In two joints of a robot arm a short shaft carries a belt pulley at one end and the reducer's wave generator at the other. One shaft should serve both joints, so 1,200 are needed a year.

Positions count from the inner face of the first bearing, outward positive:
- two ball bearings 10 × 26 × 8, side by side from 0 to 16, pressed on;
- wave generator from -17.3 to 0: bore 10 mm with a flat 0.5 mm deep, its hub against the bearing;
- pulley from 18 to 30.5: bore 10 mm, one set screw (M4 in one joint, M3 in the other) on a flat and one at 90° to it.

Torque peaks at 1.07 N m, at up to 5,300 rpm. The belt brings it in at a radius of 19.1 mm, so it pulls the pulley sideways with 56 N, or up to about twice that with its pretension. The wave generator must not creep along the shaft. It is fitted after the bearings, from its own end, and must come off again. The shaft seal runs on the wave generator's hub. The inner end is in grease.

Strength isn't the question: even counted as 9 mm round, to allow for flats and thread, the shaft sees 16 × 1,070 / (π × 9³) = 7.5 MPa of shear from the torque. The belt's pull, 112 N at 12.25 mm from the middle of the outer bearing, adds 32 × 112 × 12.25 / (π × 9³) = 19 MPa of bending. C45 yields only above 300 MPa. What matters is holding everything in line and in place.

The shaft is turned from C45 bar, 47.4 mm long. A 12.5 mm collar, 2 mm wide, separates bearings and pulley. An M4 thread in the inner end takes a screw with a large washer, which clamps wave generator and both inner rings against the collar. For that the shaft ends 0.4 mm inside the wave generator, so the washer presses on the generator and not on the shaft.

Two flats 0.5 mm deep carry the torque. The inner one stops 0.5 mm before the bearing, so the bearing keeps a full round seat. The outer one starts 1 mm beyond the collar. The bearing seat is 0 to 0.01 mm over size for the press fit. Blackening protects the steel and hardly changes that size.

If the same surface ran on under the wave generator, a 10 mm bore could be up to 0.01 mm too tight there, and the generator would be pressed on like the bearings. So the inner 17.2 mm of the shaft are a seat of their own, 0 to 0.009 mm under size (h6) and drawn at 9.995 mm, on which the generator slides on and comes off. The step between the two seats lies 0.3 mm inside the first bearing, where the ring's corner is rounded anyway, so the press seat doesn't reach the generator's hub.

CAD program (OpenSCAD, mm):

```openscad
// Input shaft, along z, outward positive. The inner face of the first bearing lies at z = 3.

$fn = 96;

LEAD_IN = 0.5;
PITCH = 0.7;  // M4
FLAT = 0.5;
SLIDE = 0.005;  // off the diameter under the wave generator: the middle of h6
WAVE = -14;
PULLEY_LENGTH = 12.5;
BEARING_WIDTH = 8;
WEAR = 0.3;

d = 10;
first = 3;
pulley = 21;
thread = 4;
thread_depth = 9;
eps = 0.1;

bearing_top = first + 2 * BEARING_WIDTH;

// Where the input shaft starts and ends
start = WAVE - WEAR + 0.4;
end = pulley + PULLEY_LENGTH;

slide = d - SLIDE;
step = first + 0.3;  // the step lies just inside the first bearing, clear of the wave generator
level = d / 2 - FLAT;

// A body of revolution about z from its half section of [diameter, z].
module turned(section) {
    rotate_extrude()
        polygon([for (p = section) [p[0] / 2, p[1]]]);
}

module shaft() {
    turned([
        [0, start], [d - 1, start], [slide, start + LEAD_IN], [slide, step],
        [d, step], [d, bearing_top],
        [d + 2.5, bearing_top], [d + 2.5, pulley],
        [d, pulley], [d, end - LEAD_IN], [d - 1, end], [0, end]
    ]);
}

// A threaded hole from z = 0 upwards, with its tap drill and the drill's tip.
module tap(thread, depth) {
    drill = thread - PITCH;
    drill_depth = depth + 2.5 * PITCH;
    turned([
        [0, -eps], [thread, -eps], [thread, depth],
        [drill, depth], [drill, drill_depth], [0, drill_depth + 0.3 * drill]
    ]);
}

// A flat on the +x side, from z0 to z1.
module flat(z0, z1) {
    translate([level, -d, z0])
        cube([d, 2 * d, z1 - z0]);
}

difference() {
    shaft();

    // clamping screw
    translate([0, 0, start])
        tap(thread, thread_depth);

    // flat of the wave generator
    flat(start - 6, first - 0.5);

    // flat of the pulley
    flat(pulley + 1, end + 6);
}
```
